In a breaker's toggle mechanism, a latched lever holds up the links and flies upward to trip. Positions (ahead, up) in mm are from its 3 mm pivot pin, with the lever latched.

- Links hang from a 3 mm pin at (−11.3, 8.8), one on each side, 1.7 mm apart. They push up with as much as 220 N.
- The latch is a 1.2 mm plate with its underside 7 mm up and its front edge 29.1 mm behind. It holds the lever down against up to 60 N.
- Released, the lever rises 19.5° and stops on a fixed 3 mm pin at (0.7, 7.8). Until it is reset it must hold the latch's edge back.
- To reset it, a 3 mm pin on the handle meets it at (−18.8, 15.9) and moves to (−27.2, 11.6), pressing it 2.5° past the latched position.
- Loads in newtons are estimates.
- Quantity: 200,000 a year.

The latch edge and the reset face both slide under load, and the lever has to fit a 1.7 mm gap between the links. It is a flat stamping, 1.5 mm thick, in case-hardened 16MnCr5.

The nose reaches 1.1 mm under the latch. At 60 N that is 60 / (1.1 × 1.5) = 36 MPa, which the hard edge carries without wearing round.

Below the nose the edge follows an arc of 31 mm about the pivot for 22°. The lever rises only 19.5°, so the latch is still resting on the arc when tripped. Because the arc is concentric, the latch does not move while the lever travels, and it can swing in only once the nose has passed below it.

The reset face is a straight slope that touches the handle's pin at both ends of its stroke. The back edge lies 3.3 mm off the line through the two holes and meets the stop pin squarely at 19.5°. Both holes are 3.15 mm, for free turning on 3 mm pins.

CAD program (build123d, mm):

```python
"""Cradle. About its pivot, latched."""

from math import atan2, cos, degrees, radians, sin
from build123d import *

LINK_PIN = Vector(4.1, 46.8)
CRADLE = Vector(15.4, 38)
YOKE = Vector(1.2, 34.5)
RESET_PIN = Vector(-8.5, 18)
TRIPPED = -12
RESET = 15.4
THROW = 19.5
OVERTRAVEL = 2.5
PIN_D = 3
HOLE_D = 3.15
CRADLE_T = 1.5
BOSS_R = 3.3
NOSE_R = 31
NOSE_H = 45
LIP_U = -13.7
SUB = Mode.SUBTRACT


def polar(length, angle):
    return Vector(length * cos(radians(angle)), length * sin(radians(angle)))


def turned(point, angle, about=Vector()):
    return about + (Vector(point) - about).rotate(Axis.Z, angle)


def heading(vector):
    return degrees(atan2(vector.Y, vector.X))


CRADLE_BACK = heading(LINK_PIN - CRADLE) - 90


def outline(*corners):
    """A face through corners (a, b) or (a, b, radius)."""
    with BuildSketch() as sketch:
        Polygon(*[corner[:2] for corner in corners], align=None)
        for corner in corners:
            if corner[2:]:
                fillet(sketch.vertices().sort_by_distance((*corner[:2], 0))[0], corner[2])
    return sketch.sketch


def corner(point, *radius):
    return (point.X, point.Y, *radius)


def side(face, x0, x1, mode=Mode.ADD):
    """A side view (u, h), extruded across."""
    return extrude(Plane.YZ.offset(x0) * face, x1 - x0, dir=(1, 0, 0), mode=mode)


pin = [turned(YOKE + turned(RESET_PIN, lean), back, CRADLE) for lean, back in ((TRIPPED, THROW), (RESET, -OVERTRAVEL))]
cam = heading(pin[1] - pin[0])
horn = pin[0] + polar(PIN_D / 2, cam + 90)
nose = Vector(CRADLE.X - (NOSE_R**2 - (NOSE_H - CRADLE.Y) ** 2) ** 0.5, NOSE_H)
heel = turned(nose, THROW + OVERTRAVEL, CRADLE)
with BuildSketch() as view:
    add(outline(corner(CRADLE + polar(BOSS_R, CRADLE_BACK)), corner(LINK_PIN + polar(BOSS_R, CRADLE_BACK)), corner(LINK_PIN + polar(BOSS_R, 165)), corner(horn - polar(2, cam), 1.2), corner(horn + polar(7.4, cam), 0.8),
                (LIP_U - 1.4, NOSE_H + 5.2, 0.8), (LIP_U + 0.9, NOSE_H + 2.8, 1), (LIP_U + 0.45, NOSE_H), corner(nose), corner(heel), (heel.X + 4, heel.Y, 2), (-5, 37.5, 3), (4, 40.5, 5), corner(CRADLE - polar(BOSS_R, CRADLE_BACK))))
    with Locations(CRADLE, LINK_PIN):
        Circle(BOSS_R)
    with BuildLine():
        RadiusArc(heel, nose, NOSE_R)
        Line(nose, heel)
    make_face()
    with Locations(CRADLE, LINK_PIN):
        Circle(HOLE_D / 2, mode=SUB)
with BuildPart() as part:
    side(Pos(-CRADLE) * view.sketch, -CRADLE_T / 2, CRADLE_T / 2)

result = part.part
```
